Design the cover over the right rear edge of a wheelchair's chassis, where clothes and fingers could reach the suspension. Datum: floor under the drive axle; x forward, y to the right, z up.

- Deck: top at z 305, M5 threads at x -312 and -262, y 154. A button head 10.5 wide stands at x -190, y 154 and stays in place.
- Top cover: its side stands at y 172.
- Brake release rail, 36 x 8: leaves sideways at x -249 to -213, z 293.6 to 301.6, and moves 15 outward.
- Shock absorber: upper end at x -305, z 278, reaching out to y 194.
- Fender: round the axle (x 0, z 173) at a radius of 192, from y 226 outward. Inboard of that it has only a flat shelf, z 305 to 307.5, which ends at x -116.
- Link arm: top edge close to x -268, z 162 and x -332, z 202; it swings up about 3.5 degrees.

It sees sun, rain and knocks from door frames. 3,000 a year, in view, so it needs a good surface.

Sun and a visible surface point to ASA, and 3,000 a year pays for a polished injection mould. The wall is 2.5 mm, and up to 2.9 mm where the hood rolls over.

A lip on the deck takes the two screws. At the bolt head it has a slot open toward the middle, so the cover slides in from the side without loosening the deck. The inner wall rises at y 174, 2 mm from the top cover. The outer wall stands at y 246, and both lean 2 degrees for release.

At the rear the shelf, at z 321, rolls over into a round hood. An ear stands on it above the shock absorber and reaches out to y 198. The front edge follows the fender at a radius of 193, which leaves a 1 mm joint from y 226 outward. Inboard of that, an edge at this radius would leave 15 mm to the fender's shelf, and a finger put in there could reach the turning tyre at y 232. So a sloping front wall 2.5 mm thick closes this gap, from the shelf's edge down to x -117, z 305, between the inner wall and y 223. Its foot stands 1 mm from the fender's shelf. The wall reaches inside the fender's radius, so the cover goes on before the fender. The lower edge climbs rearward, so the link arm can swing beneath it. The rail's slot has 2 mm of room all round; it lies in the side wall, so the mould needs a side core there.

The model, in CadQuery:

```python
"""Side cover right. Here y points to the left, so the cover lies at negative y; it is modelled as the left one and mirrored."""

import math
import cadquery as cq

CLEAR = 5.5  # for M5
TUB_T = 3
TUB_TOP = 302
DECK_REAR = -325
DECK_Z = TUB_TOP + TUB_T
DECK_SCREWS, DECK_BOLT = [(-312, 154), (-262, 154)], (-190, 154)  # for the covers, for the deck alone
AXLE_Z = 173
RAIL_X, RAIL_Z, RAIL_T = (-249, -213), 293.6, 8
SHELL_T = 2.5  # the wall of the moulded covers
SIDE_Y, SIDE_INNER_Y, SIDE_Z, SIDE_DRAFT, SIDE_ROUND, LIP_Y = 246, 174, 321, 2, 14, 145
HOOD_AXIS, HOOD_SIDE = (-191, 102), [(186, SIDE_Z, 44), (216, 256, 150), (226, 140)]  # the hood over the shock absorber is round about an upright axis: radius and height
EAR_SIDE, EAR_Y = [(-300, 290), (-330, 322, 30), (-374, 350, 15), (-388, 314, 40), (-392, 262), (-300, 262)], 198
SIDE_TRIM = [(-125.5, 400), (-125.5, 175), (-238, 175, 90), (-304, 214, 120), (-352, 266, 60), (-440, 320), (-440, 400)]
SIDE_INNER_TRIM, SIDE_LIP_X = [(-100, DECK_Z), (-326, DECK_Z), (-366, 266), (-366, 100), (-100, 100)], (DECK_REAR + 2, -142)
SIDE_FRONT, SIDE_FRONT_Y = [(-150, DECK_Z), (-117, DECK_Z), (-127, 323), (-150, 323)], 223  # inboard of the fender the cover reaches forward to a sloping face
SIDE_FRONT_WALL = [(-119.3, 304), (-110, 304), (-110, 319.5), (-127.9, 319.5)]  # the wall behind that face, which trims it to SHELL_T; its top lies in the shelf
FENDER_R = 192


def shape(workplane, corners):
    """A closed outline from its corners, each (u, v) or, if rounded, (u, v, radius)."""
    points = [cq.Vector(*c[:2]) for c in corners]
    stops = []
    for k, (p, c) in enumerate(zip(points, corners)):
        if len(c) < 3:
            stops.append((p, None, p))
            continue
        back, on = (points[k - 1] - p).normalized(), (points[(k + 1) % len(points)] - p).normalized()
        half = math.acos(back.dot(on)) / 2
        reach = c[2] / math.tan(half)
        stops.append((p + back * reach, p + (back + on).normalized() * (c[2] / math.sin(half) - c[2]), p + on * reach))
    start = stops[-1][2]
    wire = workplane.moveTo(start.x, start.y)
    for a, middle, b in stops:
        wire = wire.lineTo(a.x, a.y)
        if middle is not None:
            wire = wire.threePointArc(middle, b)
    return wire.close()


def side(corners, y=0):
    """Corners are (x, z); a negative extrusion goes outward, along +y."""
    return shape(cq.Workplane("XZ", origin=(0, y, 0)), corners)


def front(corners, x=0):
    """Corners are (y, z)."""
    return shape(cq.Workplane("YZ", origin=(x, 0, 0)), corners)


def blade(outline, y0, y1, foot, draft, edge, wall):
    """A fin that stands on a cover between y0 and y1 at the height foot, with rounded edges; with wall, the room inside it."""
    lean = math.tan(math.radians(draft))
    profile = side(outline, y0 - 20)
    if wall:
        profile = profile.offset2D(-wall, "intersection")
    sides = [(y + s * (wall + rise * lean), foot + rise) for y, s in ((y0, 1), (y1, -1)) for rise in (-70 * s, 70 * s)]
    fin = profile.extrude(-(y1 - y0 + 40)).intersect(front(sides, -600).extrude(600))

    def on_rim(e):
        b = e.BoundingBox()
        return b.xlen > 0.5 and b.zlen > 0.5 and b.zmax > foot

    return fin.edges().filter(on_rim).fillet(edge - wall)


def leaning(y, z, degrees, low=100, high=400):
    """Two corners (y, z) of a wall through y at the height z, which leans outward as it rises."""
    return [(y + (v - z) * math.tan(math.radians(degrees)), v) for v in (low, high)]


def side_cover_body(wall):
    """A shelf that rolls over at the rear into a hood, with an ear above the shock absorber."""
    hood = [(0, SIDE_Z - wall)]
    for r, z, *corner in HOOD_SIDE:
        hood.append((r - wall, z - wall if z == SIDE_Z else z, *(c - wall for c in corner)))
    hood.append((0, HOOD_SIDE[-1][1]))
    walls = leaning(SIDE_INNER_Y + wall, DECK_Z, SIDE_DRAFT) + leaning(SIDE_Y - wall, RAIL_Z, -SIDE_DRAFT)[::-1]

    def on_rim(e):
        b = e.BoundingBox()
        return b.xmin < -101 and b.zmax > 150

    return (
        shape(cq.Workplane("XZ", origin=(*HOOD_AXIS, 0)), hood)
        .revolve(360, (0, 0), (0, 1))
        .intersect(front(walls, -500).extrude(400))
        .edges()
        .filter(lambda e: on_rim(e) and e.BoundingBox().ymin > SIDE_Y - 10)
        .fillet(SIDE_ROUND - wall)
        .edges()
        .filter(lambda e: on_rim(e) and e.BoundingBox().ymax < SIDE_INNER_Y + 10)
        .fillet(4 - wall)
        .union(blade(EAR_SIDE, SIDE_INNER_Y + 1.5, EAR_Y, 300, 4, 6, wall))
    )


def cover_lip(rear, fore, outer):
    """It lies under the deck's screws, and slides out past the deck's own bolts."""
    x, y = DECK_BOLT
    screws = cq.Workplane(origin=(0, 0, DECK_Z)).pushPoints(DECK_SCREWS).circle(CLEAR / 2).extrude(SHELL_T)
    slot = (
        cq.Workplane(origin=(x - 6.5, y - 20, DECK_Z))
        .box(13, 26.5, SHELL_T, centered=False)
        .edges("|Z")
        .fillet(6)
    )
    return (
        cq.Workplane(origin=(rear, LIP_Y, DECK_Z))
        .box(fore - rear, outer - LIP_Y, SHELL_T, centered=False)
        .cut(screws)
        .cut(slot)
    )


def side_cover_bounds():
    """The room above the cover's edge, which follows the link arm and the fender; the inner wall ends at the deck."""
    fender = cq.Workplane("XZ", origin=(0, 100, AXLE_Z)).circle(FENDER_R + 1).extrude(-200)
    return (
        side(SIDE_TRIM, 100)
        .extrude(-200)
        .cut(side(SIDE_INNER_TRIM, 100).extrude(-(SIDE_INNER_Y + 9 - 100)))
        .cut(fender)
        .union(side(SIDE_FRONT, 100).extrude(-(SIDE_FRONT_Y - 100)))
    )


def rail_slot():
    return (
        cq.Workplane(origin=(RAIL_X[0] - 2, SIDE_Y - 8, RAIL_Z - 2))
        .box(RAIL_X[1] - RAIL_X[0] + 4, 12, RAIL_T + 4, centered=False)
        .edges("|Y")
        .fillet(2)
    )


def make_side_cover_left():
    front_wall = side(SIDE_FRONT_WALL, SIDE_INNER_Y + 2).extrude(-(SIDE_FRONT_Y - SIDE_INNER_Y - 2))
    return (
        side_cover_body(0)
        .cut(side_cover_body(SHELL_T))
        .union(cover_lip(*SIDE_LIP_X, SIDE_INNER_Y + 1))
        .union(front_wall)  # it keeps fingers from the tyre
        .intersect(side_cover_bounds())
        .cut(rail_slot())
    )


result = make_side_cover_left().mirror("XZ")
```
